This ring is the body of a small pocket watch's case; 5,000 a year are needed, gold in looks and at most Ø40. Heights z run from the movement plate's top toward the back. The plate is Ø30.8 from z −3 to −1.3, then Ø30 up to 0; its bars, Ø29.9, reach z 3 and must stay in view. A screw head on the plate, 0.45 high, turns out to radius 15.35 to lock it. In front a bezel grips with a Ø33.74 bore, up to z −1.4. Two back covers with inward barbs of Ø33.84 and Ø30.84 shut on z 1.4 and 2.45; their Ø1 hinge knuckles lie across x −17, z 1.5 and x −15.5, z 2.75. A Ø2.2 pendant spigot enters along +x at z 0 and passes on a 20 N chain pull. At 24° and z −0.5 a Ø0.9 push pin slides, its Ø1.5 inner head resting at radius 15.95.

Nearly every feature is round, so the ring is turned from free-cutting brass tube in one chucking. It is then milled for knuckles and pin head, drilled, soldered and gilt.

Inside, a shoulder at z −1.3 stops the plate's flange. Above the plate a Ø32.4 hollow, 1.1 high, lets the screw head lap 0.3 over the ledge. The opening behind is Ø30.2, so the bars show whole.

Outside, the front rim is Ø33.8 and grips the bezel by 0.03 on the radius; its first 0.2 tapers to start the bezel. Each back rim has a crest 0.03 above an undercut, over which the cover's barb springs. The inner rim keeps a wall of 0.32 at its undercut.

The knuckles lie in round-bottomed beds with 0.02 for solder. A flat-ended pocket at radius 15.95 traps the pin's head. The band bulges to Ø35, which leaves about 1.5 of metal outside that pocket at the pin.

The model, in CadQuery:

```python
"""Middle."""

import cadquery as cq

CASE_R, OPENING_R, BAND_Z, FRONT_Z, SNAP_R, STEP_R, HOLLOW_R, HOLLOW_Z = 17.5, 15.1, 1.4, -2.2, 16.9, 16, 16.2, 1.1
PLAY = 0.05
COVER_T = 0.3
LEAD_IN = 0.2
UNDERCUT, SNAP_H = 0.03, 0.85
BACK_SNAP, DUST_SNAP = (16.95, BAND_Z), (15.45, 2.45)  # radius of the crest, height of the shoulder
SNAP_SEAT = [(-UNDERCUT, 0), (-UNDERCUT, 0.5), (0, 0.7), (-0.06, SNAP_H)]  # from crest and shoulder
STEP_Z, RIM_Z = BACK_SNAP[1] + SNAP_H, DUST_SNAP[1] + SNAP_H
BACK_HINGE = (-17, 0, 1.5)
DUST_HINGE = (-15.5, 0, 2.75)
KNUCKLE_SEAT_R = 0.52
SPIGOT_D = 2.2
PIN_ANGLE = 24
PIN_Z = -0.5
PIN_D = 0.9
COLLAR_R = 15.95
COLLAR_Z = 0.3
PLATE_R = 15
SEAT_R = 15.4
LEDGE_Z = -1.3
CORNER = 0.8


def turned(*points):
    return cq.Workplane("XZ").polyline(points).close().revolve(360, (0, 0, 0), (0, 1, 0))


def cross_hole(d, x0, x1, z=0):
    return (
        cq.Workplane("XY")
        .circle(d / 2)
        .extrude(x1 - x0)
        .rotate((0, 0, 0), (0, 1, 0), 90)
        .translate((x0, 0, z))
    )


def band():
    return (
        cq.Workplane("XZ")
        .moveTo(SNAP_R + COVER_T, -BAND_Z)
        .threePointArc((CASE_R, 0), (SNAP_R + COVER_T, BAND_Z))
        .lineTo(0, BAND_Z)
        .lineTo(0, -BAND_Z)
        .close()
        .revolve(360, (0, 0, 0), (0, 1, 0))
    )


def snap(form, r, z):
    return [(r + out, z + up) for out, up in form]


FRONT_STEPS = [(SNAP_R - PLAY, FRONT_Z), (SNAP_R, FRONT_Z + LEAD_IN), (SNAP_R, -BAND_Z)]
BACK_STEPS = [*snap(SNAP_SEAT, *BACK_SNAP), (STEP_R, STEP_Z), (STEP_R, DUST_SNAP[1]), *snap(SNAP_SEAT, *DUST_SNAP)]

middle = band().union(turned((0, FRONT_Z), *FRONT_STEPS, *BACK_STEPS, (0, RIM_Z)))

shaft_bores = [
    (SEAT_R + PLAY / 2, FRONT_Z, LEDGE_Z),
    (PLATE_R + PLAY, LEDGE_Z, 0),
    (HOLLOW_R, 0, HOLLOW_Z),
    (OPENING_R, HOLLOW_Z, RIM_Z),
]
for r, z0, z1 in shaft_bores:
    middle = middle.cut(cq.Workplane("XY", origin=(0, 0, z0)).circle(r).extrude(z1 - z0))

# beds of the knuckles
knuckle_beds = (
    cq.Workplane("XZ")
    .pushPoints([(x, z + 1) for x, _, z in (BACK_HINGE, DUST_HINGE)])
    .slot2D(2 + 2 * KNUCKLE_SEAT_R, 2 * KNUCKLE_SEAT_R, 90)
    .extrude(8, both=True)
)

# room for the setting pin's collar
collar_room = (
    cq.Workplane("XY")
    .box(3, 3.2, 3, centered=(True, True, False))
    .edges("|Z")
    .fillet(CORNER)
    .translate((COLLAR_R - 1.5, 0, COLLAR_Z - 3))
    .rotate((0, 0, 0), (0, 0, 1), PIN_ANGLE)
)

spigot_hole = cross_hole(SPIGOT_D + PLAY, 14, 18)
pin_hole = cross_hole(PIN_D + PLAY, 14, 18, PIN_Z).rotate((0, 0, 0), (0, 0, 1), PIN_ANGLE)

result = middle.cut(knuckle_beds).cut(collar_room).cut(spigot_hole).cut(pin_hole)
```
